- Carries nine electrical units, 10.3 kg in all, in a closed cabinet.
- Datum: a steel pillar's centreline (x) and its lower pair of M6 threads (z). Threads at x ±65, z 0 and 536; 15 mm sleeves stand between.
- Each unit hangs by two M4 screws, above and below its centre:
  - z 408: x -174 (±53), -100 (±58), -44 and +17 (±50.5), +87 (±58)
  - z 148: x -248 (±58), -170 and -65 (±73), +60 (±93)
- A sheet lid rests on the top edge at z 552. Left of x = -224 the lid drops to z 478.
- Walls at x -282 and +138.
- Needs an M5 earth point on bare metal at x 110, z 18.
- Nobody can reach behind it once it is mounted. 300 a year.

Since nobody can reach behind the rack, the units' screws need threads in the plate itself. That sets the thickness: 4 mm gives M4 5.7 turns, where 2 mm sheet would give fewer than three. All eighteen holes are tapped straight through, and no loose nuts are needed.

The rack is one flat plate, 416 x 564 mm, with a 60 x 76 mm step cut from its upper left corner to clear the lower part of the lid. The full-height edge carries the rest of the lid. A flat blank needs one laser cut and no bending, with drilling and tapping after.

Galvanised DX51D needs no paint, so the earth stud, pressed into a 5 mm hole, and the units' tabs touch bare metal. Four 6.6 mm holes take the M6 screws to the pillar.

The part in build123d (millimetres):

```python
"""Supply rack, in the machine's coordinates: the brief's datum lies at x 410, z 452. The units hang on the face toward -Y."""

import math
from functools import cache
from typing import NamedTuple
from build123d import *

X, Y, Z = Vector(1, 0, 0), Vector(0, 1, 0), Vector(0, 0, 1)
CUT = Mode.SUBTRACT
BOTH = (-1, 1)
PITCH = {2: 0.4, 2.5: 0.45, 3: 0.5, 4: 0.7, 5: 0.8, 6: 1, 8: 1.25, 10: 1.5, 12: 1.75}  # ISO 261, coarse
CLEARANCE = {2: 2.4, 2.5: 2.9, 3: 3.4, 4: 4.5, 5: 5.5, 6: 6.6, 8: 9, 10: 11, 12: 13.5}  # ISO 273, medium
COUNTERBORE = {2: 4.4, 2.5: 5.5, 3: 6.5, 4: 8.5, 5: 10.5, 6: 11.5, 8: 15, 10: 18, 12: 20.5}
CAP = "ISO4762"


class Fix(NamedTuple):
    """A set of like screws: size, the way they are driven, the thickness they clamp, and where their heads bear."""

    d: float
    length: float
    way: Vector
    grip: float
    seats: list
    norm: str = CAP


def row(first, last, count):
    return [first + (last - first) * k / (count - 1) for k in range(count)]


def corner_arc(before, corner, after):
    """Start, middle and end of the arc that rounds a corner (u, v, radius)."""
    a, b, c = (Vector(*p[:2]) for p in (before, corner, after))
    back, on = (a - b).normalized(), (c - b).normalized()
    half = math.radians(back.get_angle(on)) / 2
    reach = corner[2] / math.tan(half)
    return b + back * reach, b + (back + on).normalized() * (corner[2] / math.sin(half) - corner[2]), b + on * reach


def outline(points):
    """A flat face through corners (u, v), or (u, v, radius) where they are rounded."""
    corners = [corner_arc(points[k - 1], p, points[(k + 1) % len(points)]) if len(p) > 2 and p[2] else (Vector(*p[:2]),) for k, p in enumerate(points)]
    edges = []
    for here, following in zip(corners, corners[1:] + corners[:1]):
        if len(here) == 3:
            edges.append(Edge.make_three_point_arc(*here))
        if (following[0] - here[-1]).length > 1e-6:
            edges.append(Edge.make_line(here[-1], following[0]))
    return Face(Wire(edges))


def prism(axis, span, *outlines, mode=Mode.ADD, taper=0):
    """Sketches on (y, z), (x, z) or (x, y), extruded along the axis from span[0] to span[1]."""
    way, plane = {"x": (X, Plane.YZ), "y": (Y, Plane.XZ), "z": (Z, Plane.XY)}[axis]
    faces = [Pos(way * span[0]) * (plane * outline(points)) for points in outlines]
    way = way * math.copysign(1, span[1] - span[0])
    extrude([face if face.normal_at().dot(way) > 0 else -face for face in faces], amount=abs(span[1] - span[0]), taper=taper, mode=mode)


def aimed(at, way, x_dir=None):
    """The place at a point whose Z axis points along way."""
    return Location(Plane(origin=at, x_dir=x_dir, z_dir=way))


def rods(points, way, d, length, mode=Mode.ADD):
    with Locations(*[aimed(p, way) for p in points]):
        Cylinder(d / 2, length, align=(Align.CENTER, Align.CENTER, Align.MIN), mode=mode)


def bores(points, way, d, length):
    rods(points, way, d, length, CUT)


def clear(*fixes, sink=0):
    """Clearance holes for screws, counterbored from sink before their seats."""
    for fix in fixes:
        bores(fix.seats, fix.way, CLEARANCE[fix.d], fix.grip)
        if sink:
            bores(fix.seats, -fix.way, COUNTERBORE[fix.d], sink)


def tap(*fixes, through=0):
    """Tapped holes for screws: through a wall of that thickness, or blind with the core drilled deeper."""
    for fix in fixes:
        mouths, pitch = [Vector(p) + fix.way * fix.grip for p in fix.seats], PITCH[fix.d]
        deep = through or fix.length - fix.grip + 2 * pitch
        bores(mouths, fix.way, fix.d, deep)
        if not through:
            bores(mouths, fix.way, round(fix.d - pitch, 1), deep + 2 * pitch)


PIECES = {}


def piece(name, **entry):
    def listed(make):
        PIECES[name] = {key: value for key, value in entry.items() if value}
        make = cache(make)
        make.name = name
        return make

    return listed


def made(name, material, finish, **more):
    return piece(name, folder=name.lower().replace(" ", "_"), material=material, finish=finish, **more)


BAY_BACK = 380
WALL_TOP = 930
PILLAR = 200
PILLAR_X = 410
PILLAR_Y = -BAY_BACK - PILLAR / 2
LID_Z, LID_STEP = 1004, 186  # height of the lid's underside, and the x left of which it drops to WALL_TOP


def at_places(fix, places):
    """The screws of a unit, for each place that the unit has."""
    return fix._replace(way=Plane(places[0]).from_local_coords(fix.way) - places[0].position, seats=[tuple((place * Pos(p)).position) for place in places for p in fix.seats])


RACK, RACK_SPACER, RACK_X, RACK_Z = 4, 15, (130, 546), (440, LID_Z)
RACK_Y = PILLAR_Y - PILLAR / 2 - RACK_SPACER - RACK
RACK_FIX = Fix(6, 30, Y, RACK + RACK_SPACER, [(PILLAR_X + s * 65, RACK_Y, z) for s in BOTH for z in (452, 988)])
UNIT_TAB = 2
FRONT_UNITS = {"Mains breaker": [(497, 860)], "Drive contactor": [(366, 860), (427, 860)], "Safety relay": [(310, 860)], "Branch breakers": [(236, 860)]}
FRONT_UNITS |= {"Link rectifier": [(470, 600)], "Star supply": [(345, 600)], "Logic supply": [(240, 600)], "Fuse module": [(162, 600)]}
REAR_UNITS = {"Gantry amplifier": [(x, 860) for x in row(225, 480, 4)], "Head amplifier": [(225, 590), (310, 590)], "Conveyor controller": [(395, 590)], "Air unit": [(485, 590)]}
UNIT_SIZE = {"Mains breaker": (72, 90, 100), "Drive contactor": (55, 95, 85), "Safety relay": (45, 115, 100), "Link rectifier": (110, 160, 170), "Star supply": (85, 130, 130), "Logic supply": (85, 130, 130)}
UNIT_SIZE |= {"Branch breakers": (90, 75, 90), "Fuse module": (45, 110, 100), "Gantry amplifier": (68, 190, 200), "Head amplifier": (68, 170, 190), "Conveyor controller": (68, 120, 190), "Air unit": (70, 80, 190)}


class Earth(NamedTuple):
    """A stud or screw for one earth lead, on bare metal: where it stands, the way it points, and the way its lead leaves."""

    at: tuple
    way: Vector
    leaves: Vector

    @property
    def place(self):
        return aimed(self.at, self.way, self.leaves)


RACK_EARTH = Earth((520, RACK_Y, 470), -Y, -Z)


def unit_fix(name):
    return Fix(4, 6, Y, UNIT_TAB, [(0, -UNIT_TAB, s * (UNIT_SIZE[name][2] / 2 + 8)) for s in BOTH])


def unit_places(name):
    return [Pos(x, RACK_Y, z) for x, z in (FRONT_UNITS | REAR_UNITS)[name]]


def rack_plate(units):
    (left, right), (low, high), step = RACK_X, RACK_Z, LID_STEP + 4
    prism("y", (RACK_Y, RACK_Y + RACK), [(left, low, 5), (right, low, 5), (right, high, 5), (step, high, 5), (step, WALL_TOP - 2, 5), (left, WALL_TOP - 2, 5)])
    clear(RACK_FIX)
    bores([RACK_EARTH.at], Y, 5, RACK)  # for the press-in stud
    tap(*[at_places(unit_fix(name), unit_places(name)) for name in units], through=RACK)


@made("Supply rack", "galvanised steel DX51D", "zinc steel")
def make_supply_rack():
    with BuildPart() as part:
        rack_plate(FRONT_UNITS)
    return part.part


result = make_supply_rack()
```
